Design the front end of a chiller's lower frame, 2,500 a year, which carries the deck above, holds the condenser and lets in its air; it bears up to 172 N, pressing down when the unit stands and hanging from the deck when it is carried. Sideways positions are from the middle, heights from the bench and depths from the housing's front: outer face 24.5 deep, floor at 13.5 high, its sides turned up to 32 high at ±106, with fixings at ±92, 37 deep, and deck underside at 272 with fixings at ±85, 54 deep, and a 21 mm cable grommet at 45 left, 55 deep. The condenser, 139 x 180 mm and centred at 135 high, is fixed at ±80, 65 and 205 high, behind a 13.5 mm filter mat of nearly its size that users remove by hand; side panels fix at ±97, 50 and 240 high, the grille's four pegs need 10 mm grommet holes at ±80, 31 and 250 high, and an M16 drain valve sits centrally at 240 with its 8 mm spout 42 right; the spout is welded to the valve, ends in a 9 mm hose bead and goes in with it from behind.

One folded sheet can be post, condenser mount and air inlet together. I laser-cut it from 1.5 mm galvanised steel and fold all four edges inwards: a foot, two side flanges and a top flange.

The window is 130.8 x 172 mm. That leaves a rim of about 4 mm in front of the filter mat, which holds it without fasteners and lets the user tuck it in and out. Fingers reach behind the window's edges there, and the laser leaves them sharp enough to cut, so I break them by 0.3 mm all round, front and back. Beside the window, at the condenser's screws, 36.6 mm of sheet remains on each side, so standing gives 172 / (2 x 36.6 x 1.5) = 1.6 MPa.

Carrying bends the top flange instead. It is 17.5 mm deep over its full width, and only two ears run on to the deck's screws. Between them the cable grommet hangs free. Each ear takes 86 N at its screw, 28.8 mm behind the post's sheet. Floor and deck keep the post upright, so the ear bends in an S and half that lever counts: 86 x 14.4 / (21.3 x 1.5² / 6) = 155 MPa beside the pilot hole. Mild galvanised sheet usually yields above 200 MPa, so the ears hold, but with far less in hand than the post.

The valve has a 16.3 mm hole and its spout a second one of 9.5 mm. That lets the spout's 9 mm bead through from behind; a hole of 8.5 mm would suit the 8 mm tube, but is 0.5 mm too small for the bead, and the valve couldn't be fitted. With the spout held 42 mm off the axis, the valve can't turn with its spindle. Floor, deck and side panels screw into 2.7 mm pilot holes.

The model, in build123d:

```python
"""Front upright."""

from math import radians, tan
from build123d import *

SKIN = 1
T = 1.5
BEND_R = 1.5
FLAT = T + BEND_R  # from a flange's outer face to the flat
GRILLE_T = 23.5
BASE_Z = 12
DECK_Z = 272
FRAME_X, FRAME_Y, EAR_X = 106, GRILLE_T + SKIN, 78.5  # outer faces of the uprights, inner edges of their ears
PILOT, CLEAR = 2.7, 4  # holes for sheet screws of 3.5
PEGS = [(x, z) for x in (-80, 80) for z in (31, 250)]
PEG_HOLE = 10
FINS = 78
FIN_T = 0.2
FIN_PITCH = 1.8
FIN_HIGH = 180
FIN_X = ((FINS - 1) * FIN_PITCH + FIN_T) / 2
COND_Z = 135
DRAIN = (8, 1)
BEAD = (1, 3)  # what the spout's hose bead adds to its diameter, and its length
DEBURR = 0.3
VALVE_Z = 240
SPOUT_X = 42
PORT_THREAD = 16
UP = Rot(0, 0, 0)
DOWN = Rot(180, 0, 0)
FRONT = Rot(90, 0, 0)
SIDES = (-1, 1)


def grid(x, y):
    return [(i * x / 2, j * y / 2) for i in SIDES for j in SIDES]


VALVE = Pos(0, FRAME_Y + T, VALVE_Z) * FRONT
PEG_GROMMETS = [Pos(x, FRAME_Y, z) * FRONT for x, z in PEGS]
BASE_SCREWS = [Pos(s * 92, 37, BASE_Z) * DOWN for s in SIDES]
DECK_SCREWS = [Pos(s * 85, 54, DECK_Z + T) for s in SIDES]
PANEL_SCREWS = [Pos(s * 97, GRILLE_T, z) * FRONT for s in SIDES for z in (50, 240)]
CONDENSER_SCREWS = [Pos(x, FRAME_Y, COND_Z + z) * FRONT for x, z in grid(160, 140)]


def rounded(points, radii):
    """Straight runs from corner to corner, joined by bends."""
    with BuildLine() as path:
        here = points[0]
        for a, b, c, radius in zip(points, points[1:], points[2:], radii):
            before, after = (b - a).normalized(), (c - b).normalized()
            reach = radius * tan(radians(before.get_angle(after) / 2))
            if (b - before * reach - here).length > 0.01:
                Line(here, b - before * reach)
            here = b + after * reach
            TangentArc(b - before * reach, here, tangent=before)
        Line(here, points[-1])
    return path.wire()


def folded(plane, corners, start, end, t=T, r=BEND_R):
    """Bent sheet, from start to end along the plane's axis. The metal lies to the left of the corners."""
    points, way = [Vector(p) for p in corners], sum(plane.z_dir)
    radii = [r + t if (b - a).cross(c - b).Z > 0 else r for a, b, c in zip(points, points[1:], points[2:])]
    with BuildPart() as sheet:
        with BuildSketch(plane.offset(start * way)):
            with BuildLine():
                add(rounded(points, radii))
                offset(amount=t, side=Side.LEFT)
            make_face()
        extrude(amount=(end - start) * way, dir=plane.z_dir)
    return sheet.part


def holes(places, d, frame=UP, depth=6):
    """Holes under these places, in the piece being built, whose own place is frame."""
    with Locations(*[frame.inverse() * place for place in places]):
        Cylinder(d / 2, 2 * depth, mode=Mode.SUBTRACT)


def upright():
    half, top = FRAME_X - FLAT - 0.5, DECK_Z - FLAT - 0.5
    with BuildPart() as frame:
        add(folded(Plane.YZ, [(68, DECK_Z), (FRAME_Y, DECK_Z), (FRAME_Y, BASE_Z + T), (46, BASE_Z + T)], -half, half))
        add(folded(Plane.XY, [(-FRAME_X, 42), (-FRAME_X, FRAME_Y), (FRAME_X, FRAME_Y), (FRAME_X, 42)], 33, top))
        with Locations((0, 62, DECK_Z)):
            Box(2 * EAR_X, 40, 2 * FLAT, mode=Mode.SUBTRACT)  # leaves two ears under the deck
        holes(BASE_SCREWS + DECK_SCREWS + PANEL_SCREWS, PILOT)
        holes(PEG_GROMMETS, PEG_HOLE)
    return frame.part


with BuildPart() as frame:
    add(upright())
    with BuildSketch(Plane(Pos(0, FRAME_Y, COND_Z) * FRONT)):
        RectangleRounded(2 * FIN_X - 8, FIN_HIGH - 8, 2)  # the filter is tucked behind the rim of this window
    extrude(amount=-T, mode=Mode.SUBTRACT)
    sides = frame.faces().filter_by(Plane.XZ).sort_by(Axis.Y)[:2]  # front and back of the post's sheet
    window = [max(face.inner_wires(), key=lambda wire: wire.length) for face in sides]
    chamfer([edge for wire in window for edge in wire.edges()], DEBURR)  # fingers reach through for the filter
    holes(CONDENSER_SCREWS, CLEAR)
    holes([VALVE], PORT_THREAD + 0.3)
    holes([VALVE * Pos(SPOUT_X, 0)], DRAIN[0] + BEAD[0] + 0.5)  # passes the spout's bead; the spout keeps the valve from turning

result = frame.part
```
